This is the turning lever of hoof nippers: jaw, pivot boss and handle. Datum: pivot centre on the joint plane; x toward the hand, y toward this handle, z away from the mating lever.

- Turns on a 9.46 mm journal, 9.06 mm long from z = 0 to a 17.5 mm head; end play about 0.06 mm.
- Mating edge: x = −41, y = 0, 24 mm long. Mating stop: y = +0.03, x = −17 to −14.
- Mating boss fills z < 0 from x = −11.5, y ±13, back to the line (25.5, 13) to (46, −9).
- Grip sleeve fits steel spanning y 14 to 24.5, z ±6 at x = 172, and y 17 to 24.5, z ±7.5 at x = 292, then curling 6 mm outward by x = 311.5.
- 400 N at x = 242, jaws shut; 4.4 kN on the stop.
- Throat 20 mm deep; level cut in horn; 45 degrees of swing.
- Mud, urine, disinfectant.
- 20,000 a year.

Wet use and an edge that is honed again and again rule out plating, so I drop forge the lever in type 420 stainless. It is tempered tough, with jaw and boss induction hardened.

Just behind the crook, at x = 55 mm, the handle is 15 by 11 mm: 400 N × 187 mm over about 350 mm³ is 210 MPa, against a yield near 700. Sides have 5 degrees of draft from a parting at z = 0.

The boss is ground to 9 mm, which leaves the 0.06 mm of end play, and its 9.5 mm bore gives 0.04 mm on the journal. Only 18 mm of the lap bears; the rest is relieved by 0.15 mm. The rear shoulder slants at 47 degrees to follow the mating neck.

A 20 degree bevel faces the throat, so the flat front leaves a level cut. The throat is 24 mm deep. My stop face lies 0.03 mm short of the centre line, so the edges touch before the stops.

The model, in CadQuery:

```python
"""Half."""

import cadquery as cq
from math import cos, hypot, radians, sin, sqrt, tan

beyond = 40  # cuts run out this far from the centre line
draft = 5  # the sides keep their draft and a faint parting line
edge_r = 1.5
cheek = 9  # half the thickness of the joint
step_h = 2  # the handle stands this far past the bearing face
boss_front, boss_side = -11.5, 13
neck_in, neck_out, neck_end = 9, 24, 55
NECK = [(boss_front, boss_side, 15), (boss_front, -boss_side, 10), (25.5, -boss_side, 3), (46, neck_in, 16),
        (neck_end + 15, neck_in, 3), (neck_end + 15, neck_out, 3), (36, neck_out, 4), (26, 15.5, 25),
        (17.5, 11.5, 12), (10, boss_side, 12)]
scallop_at, scallop_r = (18, -17, 14), 10.5
grip_x = 172
step_l = 0.5  # a chamfer leads down to the steel under the grip, and stops the sleeve
BARE = [(neck_end, neck_in, neck_out, -step_h, cheek, edge_r), (94, 10, 24, -3, 8.5, 1.5),
        (133, 11.5, 24.5, -4.5, 7.5, 1.5), (grip_x - step_l, 13.5, 25, -6.5, 6.5, 2)]
COVERED = [(grip_x, 14, 24.5, -6, 6, 2), (212, 15, 24.5, -6, 6, 2), (252, 16, 24.5, -6.5, 6.5, 2.5),
           (292, 17, 24.5, -7.5, 7.5, 3)]
tip_length, tip_curl = 19.5, 6  # past the last row the handle curls outward and closes
JAW = [(-45, 25.5, 25), (-41, 28.5, 25), (-37, 30.5, 23), (-33, 32.5, 20), (-29, 33.5, 17), (-25, 33.5, 15), (-21, 33, 14),
       (-17, 32, 13), (-13, 30, 11), (-9, 25.5, 8), (-5, 19.5, 5), (-1, 15, 3), (3, 13, 2.5), (7, 11.5, 2.5)]
reach = 41  # pivot to cutting edge
edge_length = 24
throat_x, throat_y = -17, 23  # the jaw flares from the back of the throat to the edge
throat_front_r, throat_back_r = 9, 8.5
rim_z, rim_slope = 8.5, 40  # above this height the throat's rim is eased, most where the jaw flares
rim_lead = 2.5  # the easing starts this much lower, in the forging's stock
crown = 0.2  # the rounded back runs out into flat cheeks
heel_stock = 2  # the jaw is forged this far past the centre line
front_flat, front_r = 10, 100  # the front is ground flush beside the edge, then curves back
bevel = 20
land = 0.1
heel_gap = 0.06  # the edges meet first; under a hard squeeze the jaws spring and the heels share the load
shoulder_x = -13
notch_r, notch_y = 2, 1.7  # a cutter's radius at the root of the heel, sunk for the wheel to run out
step_x, step_angle = 39.5, 47  # where and how the rear shoulder crosses the centre line, clear of the mate
front_root_r, rear_root_r = 1, 1  # at the foot of the shoulders; the rear one stays clear of the mate's forged neck
bearing_l, relief = 18, 0.15  # the lap is relieved before and behind the ground bearing face
bore_d = 9.5
bore_chamfer = 0.5


def loft(sections):
    return cq.Workplane(obj=cq.Solid.makeLoft(sections))


def handle_section(x, y0, y1, z0, z1, r, wall=0):
    """Flat faces, sides drafted from the parting, eased corners; wall grows it all round."""
    y0, y1, z0, z1 = y0 - wall, y1 + wall, z0 - wall, z1 + wall
    down, up = (abs(z) * tan(radians(draft)) for z in (z0, z1))
    points = [(y0, 0), (y0 + down, z0), (y1 - down, z0), (y1, 0), (y1 - up, z1), (y0 + up, z1)]
    section = cq.Face.makeFromWires(cq.Wire.makePolygon(points, close=True))
    section = section.fillet2D(r + wall, [v for v in section.Vertices() if abs(v.Y) > 0.5])
    return section.outerWire().moved(cq.Plane.named("YZ", (x, 0, 0)).location)


def tip_sections(wall=0):
    """The handle's last section, thinning to a round-ended spoon as it curls."""
    x, y0, y1, _, z1, r = COVERED[-1]
    sections = []
    for angle in range(0, 90, 7):
        along, thick = sin(radians(angle)), cos(radians(angle)) ** 0.7
        mid = (y0 + y1) / 2 + (tip_curl + wall / 2) * along * (0.1 + 0.9 * along)
        half, high = (y1 - y0) / 2 * thick, z1 * sqrt(1 - along**6)
        sections.append(handle_section(x + (tip_length + wall) * along, mid - half, mid + half, -high, high,
                                       r * thick, wall * thick**0.3))
    return sections


def flare(x):
    """Half the jaw's thickness at x."""
    return cheek + (edge_length / 2 - cheek) * (min(x - throat_x, 0) / (reach + throat_x)) ** 2


def jaw_section(x, width, back):
    """A D: round at the jaw's back, square toward the centre line."""
    high = flare(x) + crown
    side = heel_stock - high * tan(radians(draft))
    return (
        cq.Workplane("YZ", origin=(x, 0, 0))
        .moveTo(back - width, high)
        .bezier([(-width, high), (-width, 0)], includeCurrent=True)
        .bezier([(-width, -high), (back - width, -high)], includeCurrent=True)
        .lineTo(side, -high)
        .lineTo(heel_stock, 0)
        .lineTo(side, high)
        .close()
        .val()
    )


def make_hook():
    """What stays of the jaw, in plan; its side on the centre line is the heel's stop face."""
    root = JAW[-1][0] + 1
    corner = (front_r - reach - sqrt(front_r**2 - (beyond - front_flat) ** 2), -beyond)
    bevel_from = (land - reach, 0)
    bevel_to = (land - reach + throat_y * tan(radians(bevel)), -throat_y)
    return (
        cq.Workplane(origin=(0, 0, -edge_length))
        .moveTo(*corner)
        .radiusArc((-reach, -front_flat), front_r)
        .lineTo(-reach, 0)
        .lineTo(*bevel_from)
        .lineTo(*bevel_to)
        .lineTo(throat_x, -throat_y)
        .lineTo(throat_x, -heel_gap / 2)
        .lineTo(shoulder_x, -heel_gap / 2)
        .lineTo(shoulder_x, 2 * notch_r)
        .lineTo(root, 2 * notch_r)
        .lineTo(root, -beyond)
        .close()
        .extrude(2 * edge_length)
        .edges(cq.selectors.NearestToPointSelector((*bevel_to, 0)))
        .fillet(throat_front_r)
        .edges(cq.selectors.NearestToPointSelector((throat_x, -throat_y, 0)))
        .fillet(throat_back_r)
    )


def make_lap():
    """The room for the mate's boss, between the front and the rear shoulder."""
    run = beyond / tan(radians(step_angle))
    lap = (
        cq.Workplane(origin=(0, 0, relief))
        .polyline([(shoulder_x, -beyond), (step_x + run, -beyond), (step_x - run, beyond), (shoulder_x, beyond)])
        .close()
        .extrude(-edge_length)
        .faces(">Z").edges("<X").fillet(front_root_r)
        .faces(">Z").edges(">X").fillet(rear_root_r)
    )
    return lap.cut(cq.Workplane().box(bearing_l, 2 * beyond, cheek, centered=(True, True, False)))


def make_rim():
    """The oval countersink that eases the throat on both faces."""
    sections = []
    for rise in (-rim_lead, edge_length / 2):
        r = throat_front_r + rise / tan(radians(rim_slope))
        sections.append(
            cq.Workplane(origin=(throat_x - throat_front_r, 0, rim_z + rise))
            .slot2D(2 * (throat_y - throat_front_r) + 2 * r, 2 * r, 90)
            .val()
        )
    rim = loft(sections)
    return rim.union(rim.mirror("XY"))


def make_jaw():
    """The jaw's outer form, before its front and throat are cut."""
    nose, root = JAW[0][0] - 1, JAW[-1][0] + 1
    middle = (throat_x + nose) / 2
    cheeks = (
        cq.Workplane("XZ", origin=(0, beyond, 0))
        .moveTo(root, -cheek)
        .lineTo(root, cheek)
        .lineTo(throat_x, cheek)
        .bezier([(middle, cheek), (nose, flare(nose))], includeCurrent=True)
        .lineTo(nose, -flare(nose))
        .bezier([(middle, -cheek), (throat_x, -cheek)], includeCurrent=True)
        .close()
        .extrude(2 * beyond)
    )
    return loft([jaw_section(*row) for row in JAW]).intersect(cheeks).cut(make_rim())


def make_handle_end(wall=0):
    """The length of the handle that the grip covers; wall grows it all round."""
    bar, tip = [handle_section(*row, wall) for row in COVERED], tip_sections(wall)
    return loft(bar).union(loft(tip))


def make_handle():
    bare = [handle_section(*row) for row in BARE]
    step = [bare[-1], handle_section(*COVERED[0])]
    return loft(bare).union(loft(step)).union(make_handle_end())


def make_lever():
    """Boss, neck and handle, as forged."""
    outline = cq.Face.makeFromWires(cq.Wire.makePolygon([c[:2] for c in NECK], close=True))
    for x, y, r in NECK:
        corner = min(outline.Vertices(), key=lambda v: hypot(v.X - x, v.Y - y))
        outline = outline.fillet2D(r, [corner])
    outline = outline.outerWire()
    upper = cq.Workplane(obj=outline).toPending().extrude(cheek, taper=draft)
    lower = cq.Workplane(obj=outline).toPending().extrude(-step_h, taper=draft)
    past_neck = cq.Workplane(origin=(neck_end, 0, 0)).box(beyond, 2 * beyond, 2 * beyond, centered=(False, True, True))
    return (
        upper.union(lower)
        .faces("<Z or >Z").edges().fillet(edge_r)
        .cut(past_neck)
        .union(make_handle())
        .cut(cq.Workplane(origin=scallop_at).sphere(scallop_r))
    )


def make_half(bore=bore_d):
    notch = cq.Workplane(origin=(shoulder_x, notch_y, 0)).cylinder(edge_length, notch_r)
    pivot = cq.Workplane().cylinder(2 * edge_length, bore / 2)
    return (
        make_jaw()
        .intersect(make_hook())
        .union(make_lever())
        .cut(notch)
        .cut(make_lap())
        .cut(pivot)
        .edges("%CIRCLE")
        .filter(lambda e: abs(e.radius() - bore / 2) < 1e-5)
        .chamfer(bore_chamfer)
    )


result = make_half()
```
